- A servo's last shaft: it passes 0.54 N m at stall from a pinion to a splined head, which a pushrod pulls sideways with 54 N.
- Datum: the lower bearing's top face, z up.
- Lower bearing: bore 3, z −2.5 to 0. Upper bearing: bore 4, z 9.25 to 11.25. Both outer rings sit in the case; the shaft must be held endways between them.
- Pinion: 9 teeth, module 0.3, 25°, shifted out by 0.2 module, 5.1 mm away, z 0.95 to 4.45. Above it wheels of up to 6.5 mm diameter turn on the same axis, up to z 8.65.
- Stop: a fixed plate, z 0.1 to 0.9, with a straight edge in line with the shaft's axis and a notch 4.4 mm wide round it, the corners of its mouth rounded to 0.5 mm. Stop at 70° either way.
- Angle sensor: D-hole of 1.96 mm, flat 0.58 from the axis, z −4.3 to −2.7; it must grip the shaft without play.
- Splined head: bore 3.72, pressed on from above, inner end face at z 15.2, top at z 15.9. An M2.5 screw enters through it, to z 11.4.
- 20,000 a year.

A centre distance of 5.1 mm at module 0.3 makes 34 teeth in all, so this gear has 25. Its teeth carry 0.54 / 0.00375 = 144 N. I keep gear, shaft and stop lug in one piece of 16MnCr5, so no joint has to carry that torque below the head.

The bar is turned from both ends, the lug and sensor flat are milled in one holding so that their angles agree, and the teeth are hobbed. Teeth and lug are case-hardened and the journals ground.

The 6.5 mm wheels leave a radius of 1.84 mm beside them, so the neck is 3.4 mm thick. Torsion there is 16 × 540 / (π × 3.4³) = 70 MPa. The neck is bent as well: the teeth push with 144 / cos 25° = 159 N, of which the upper bearing takes 53.2 N, and the pushrod, at the head's top, loads the lower bearing with 26.5 N. At worst the two add up, just above the gear, to 53.2 × 6.1 + 26.5 × 5.4 = 468 N mm, or 32 × 468 / (π × 3.4³) = 121 MPa. Together that is √(121² + 3 × 70²) = 171 MPa, well under the 600 MPa or so at which the steel's core yields. A 4 mm hub rests on the lower bearing and a 4.8 mm flange under the upper one.

The lug is 40° wide, which gives stops at 90 − 20 = 70°. The top end is a knurled 3.8 mm stub with the M2.5 thread inside. It stops 0.05 mm short of the head's inner face, so the head seats on the bearing.

The model, in FreeCAD:

```python
"""Output shaft. Shaft, output gear and stop lug in one piece of steel; the horn's screw goes into it through the spline head.

The model's z = 0 is the shaft's lower tip, 4.15 below the lower bearing's top face.
The heights among the constants count from the underside of the servo's case, 8.1 below that face; SHAFT_END is taken off them.
"""

import FreeCAD as App
import Part
from FreeCAD import Vector
from math import acos, asin, cos, pi, radians, sin, sqrt, tan

EDGE = 0.3
END_PLAY = 0.05
CLEAR = 0.15
BREAK = 0.1
LAST = {"module": 0.3, "wheel": 25, "pressure": 25, "shift": 0.2, "backlash": 0.035, "face": 3.1}  # 144 N, 330 MPa
TOOTH_DEPTH, ROOT_ROUND = 2.25, 0.38  # in modules
LONG_PAD_Z = 9
OUTPUT_GEAR_Z = LONG_PAD_Z + CLEAR
OUTPUT_GEAR_TOP = OUTPUT_GEAR_Z + LAST["face"]
SPLINE_TOP = 24
HORN_THREAD = 2.5
HORN_PITCH = 0.45
HORN_DEPTH = 4.5
HORN_DRILL_DEPTH = 5.6
UPPER_BORE = 4
UPPER_W = 2
LOWER_BORE = 3
LOWER_W = 2.5
UPPER_Z, LOWER_Z = 17.35, 5.6
COLLAR_Z, HUB_Z = UPPER_Z + UPPER_W, LOWER_Z + LOWER_W
HUB_R, NECK_D, FLANGE_D, FLANGE_T = 2, 3.4, 4.8, 0.35
STUB_D = 3.8
HEAD_LIP = 0.7
STUB_TOP = SPLINE_TOP - HEAD_LIP - END_PLAY
SHAFT_END, TIP_D, TIP_L, TIP_FLAT = 3.95, 2, 1.75, 0.6  # one flat, facing as the stop lug does, sets the potentiometer's zero
STOP_ANGLE = 70
LUG_R, LUG_FILLET, LUG_ANGLE = 3.25, 0.8, 90 - STOP_ANGLE  # the lug meets the stop plate's straight front edge


def polar(radius, angle):
    return Vector(radius * cos(angle), radius * sin(angle), 0)


def turned(*points):
    """A round piece, from the (radius, height) corners of its half section."""
    corners = [Vector(r, 0, z) for r, z in points]
    section = Part.Face(Part.makePolygon(corners + corners[:1]))
    return section.revolve(Vector(0, 0, 0), Vector(0, 0, 1), 360)


def tip_radius(stage, teeth, shift):
    return stage["module"] * (teeth / 2 + 1 + shift)


def gear_outline(stage, teeth, shift, backlash):
    """Involute teeth with fully rounded roots, the first on +x."""
    module = stage["module"]
    pressure, pitch, tip = radians(stage["pressure"]), module * teeth / 2, tip_radius(stage, teeth, shift)
    base, root = pitch * cos(pressure), tip - TOOTH_DEPTH * module
    thickness = module * (pi / 2 + 2 * shift * tan(pressure)) - backlash
    foot = max(base, root + ROOT_ROUND * module)

    def flank(r, tooth, side):
        roll = acos(min(base / r, 1))
        return polar(r, 2 * pi * tooth / teeth + side * (thickness / 2 / pitch + tan(pressure) - pressure - tan(roll) + roll))

    def flank_edge(tooth, side):
        curve = Part.BSplineCurve()
        curve.interpolate([flank(foot + share * (tip - foot), tooth, side) for share in (0, 0.15, 0.4, 0.7, 1)])
        return curve.toShape()

    edges = []
    for k in range(teeth):
        edges.append(flank_edge(k, -1))
        edges.append(Part.Arc(flank(tip, k, -1), polar(tip, 2 * pi * k / teeth), flank(tip, k, 1)).toShape())
        edges.append(flank_edge(k, 1))
        edges.append(Part.Arc(flank(foot, k, 1), polar(root, 2 * pi * (k + 0.5) / teeth), flank(foot, k + 1, -1)).toShape())
    return Part.Face(Part.Wire(edges))


def wheel_outline(stage):
    return gear_outline(stage, stage["wheel"], -stage["shift"], stage["backlash"])


def lower_profile():
    """(radius, height) of the output shaft from its tip to its lug: tip, lower journal and hub."""
    tip, journal, step = TIP_D / 2, LOWER_BORE / 2, SHAFT_END + TIP_L
    corners = [(tip - 2 * BREAK, SHAFT_END), (tip, SHAFT_END + EDGE), (tip, step), (journal - 2 * BREAK, step), (journal, step + EDGE), (journal, HUB_Z),
               (HUB_R, HUB_Z), (HUB_R, HUB_Z + 2 * BREAK)]
    return [(r, z - SHAFT_END) for r, z in corners]


def upper_profile():
    """The same from its gear upward: neck, flange, upper journal and knurled stub."""
    neck, flange, journal, stub = NECK_D / 2, FLANGE_D / 2, UPPER_BORE / 2, STUB_D / 2
    corners = [(neck, OUTPUT_GEAR_TOP), (neck, UPPER_Z - FLANGE_T), (flange, UPPER_Z - FLANGE_T), (flange, UPPER_Z), (journal, UPPER_Z),
               (journal, COLLAR_Z - EDGE), (stub, COLLAR_Z), (stub, STUB_TOP - EDGE), (stub - 2 * BREAK, STUB_TOP)]
    return [(r, z - SHAFT_END) for r, z in corners]


def drill_point(d):
    return d / 2 / tan(radians(59))


def lug_outline():
    """The hub with its stop lug toward +x."""
    side = radians(LUG_ANGLE)
    reach = HUB_R + LUG_FILLET  # from the axis to the centres of the fillets
    turn = side + asin(LUG_FILLET / reach)
    start = sqrt(reach ** 2 - LUG_FILLET ** 2)  # where the lug's straight sides begin

    def fillet(sign):
        centre = polar(reach, sign * turn)
        on_hub, on_side = polar(HUB_R, sign * turn), polar(start, sign * side)
        toward = (on_hub - centre) + (on_side - centre)
        middle = centre + toward * (LUG_FILLET / toward.Length)
        return Part.Arc(on_hub, middle, on_side).toShape()

    return Part.Face(Part.Wire([
        Part.Arc(polar(HUB_R, turn), Vector(-HUB_R, 0, 0), polar(HUB_R, -turn)).toShape(),
        fillet(-1),
        Part.LineSegment(polar(start, -side), polar(LUG_R, -side)).toShape(),
        Part.Arc(polar(LUG_R, -side), Vector(LUG_R, 0, 0), polar(LUG_R, side)).toShape(),
        Part.LineSegment(polar(LUG_R, side), polar(start, side)).toShape(),
        fillet(1),
    ]))


teeth, lug, length = wheel_outline(LAST), lug_outline(), STUB_TOP - SHAFT_END
core, thread = (HORN_THREAD - HORN_PITCH) / 2, HORN_THREAD / 2
end, floor = SPLINE_TOP - HORN_DEPTH - SHAFT_END, SPLINE_TOP - HORN_DRILL_DEPTH - SHAFT_END
lug_z, gear_z, gear_top = HUB_Z + 2 * BREAK - SHAFT_END, OUTPUT_GEAR_Z - SHAFT_END, OUTPUT_GEAR_TOP - SHAFT_END

lower = turned((0, 0), *lower_profile(), (0, lug_z))
stop = lug.translated(Vector(0, 0, lug_z)).extrude(Vector(0, 0, gear_z - lug_z))
gear = teeth.translated(Vector(0, 0, gear_z)).extrude(Vector(0, 0, LAST["face"]))
upper = turned((0, gear_top), *upper_profile(), (0, length))
shaft = lower.multiFuse([stop, gear, upper])

shaft = shaft.cut(Part.makeBox(TIP_D, TIP_D, TIP_L, Vector(TIP_FLAT, -TIP_D / 2, 0)))
shaft = shaft.cut(turned((0, length), (thread + BREAK, length), (thread, length - BREAK), (thread, end), (core, end), (core, floor),
                         (0, floor - drill_point(2 * core))))

result = shaft.removeSplitter()
Part.show(result)
```
